A small drone's battery comes out from below for every charge, and this door closes its bay. Take the craft's centre line and the base's underside as datum; sizes in mm.

The bay's opening runs from x = -10.3 to 10.3 over y = ±19, and bulges to x = 16.5 between y = ±7.2. Round it is a recess 1.1 deep and 0.95 wider on every side, with a round-ended arm 4.9 wide that reaches past the screw at (20, 0). In the recess's -x edge, above the base's 1.1 sole, are two slots 4.6 wide at y = ±9.

The screw is an M1.6 with a 3.2 head and a shank waisted to 1.1; a 3.2 nylon washer comes with it. Toy rules ask that it stays on the door. The 10.5 g cell rests on the inner face, pressed down by foam. We need 50,000 a year.

One screw has to be enough for something opened at every charge, so the other side hooks in. Two tabs, 4 mm wide, reach 1.2 mm past the edge and lie over the base's sole. A 0.3 mm ramp under each lets the door swing into place.

The plate is 1.1 mm thick, which fills the recess flush, and 0.15 mm smaller all round. It laps the bay's edge by 0.8 mm, which stops it from being pushed in on the cell. The cell itself presses outward, and there the tabs hold the plate on one side and the screw on the other. An ear 4.6 mm wide carries the screw.

The hole is 1.8 mm: the M1.6 thread passes it, and the washer on the waist then keeps the screw from falling out. ABS suits a thin, tough plate. The injection mould parts on the inner face, with the tabs in one half and their ramps in the other, so it needs no slides.

The part in CadQuery (millimetres):

```python
"""Battery door. The base's underside lies at z = 4.4, and the cell's side faces up."""

import cadquery as cq

WALL = 1
SOLE, SOLE_T = (21.5, 4.4), 1.1
FLOOR_Z = SOLE[1] + SOLE_T
CELL_SIZE = (20, 37, 7.5)
BAY_HALF = CELL_SIZE[1] / 2 + 0.5
CELL_BAY = [(-10.3, -BAY_HALF), (10.3, -BAY_HALF), (16.5, -7.2), (16.5, 7.2), (10.3, BAY_HALF), (-10.3, BAY_HALF)]  # with a side pocket for the plug
DOOR_LAP, DOOR_SCREW_X, DOOR_EAR, DOOR_TABS, DOOR_TAB_W, DOOR_TAB_L = 0.8, 20, 4.6, (-9, 9), 4, 1.2
DOOR_SCREW_CLEAR = 1.8
TAB_RAMP = 0.3

edge = CELL_BAY[0][0] - DOOR_LAP

# two ramped tabs hook into the base, and a screw shuts it
ear = (
    cq.Workplane("XY", origin=(DOOR_SCREW_X - 3, 0, SOLE[1]))
    .slot2D(6 + DOOR_EAR, DOOR_EAR)
    .extrude(SOLE_T)
)
door = (
    cq.Workplane("XY", origin=(0, 0, SOLE[1]))
    .polyline(CELL_BAY)
    .close()
    .offset2D(DOOR_LAP, "intersection")
    .extrude(SOLE_T)
    .union(ear)
    .faces(">Z")
    .workplane(origin=(DOOR_SCREW_X, 0, FLOOR_Z))
    .hole(DOOR_SCREW_CLEAR)
)
for y in DOOR_TABS:
    tab = (
        cq.Workplane("XZ", origin=(edge, y, FLOOR_Z))
        .polyline([(-DOOR_TAB_L, TAB_RAMP), (0, 0), (WALL, 0), (WALL, SOLE_T), (-DOOR_TAB_L, SOLE_T)])
        .close()
        .extrude(DOOR_TAB_W / 2, both=True)
    )
    door = door.union(tab)

result = door
```
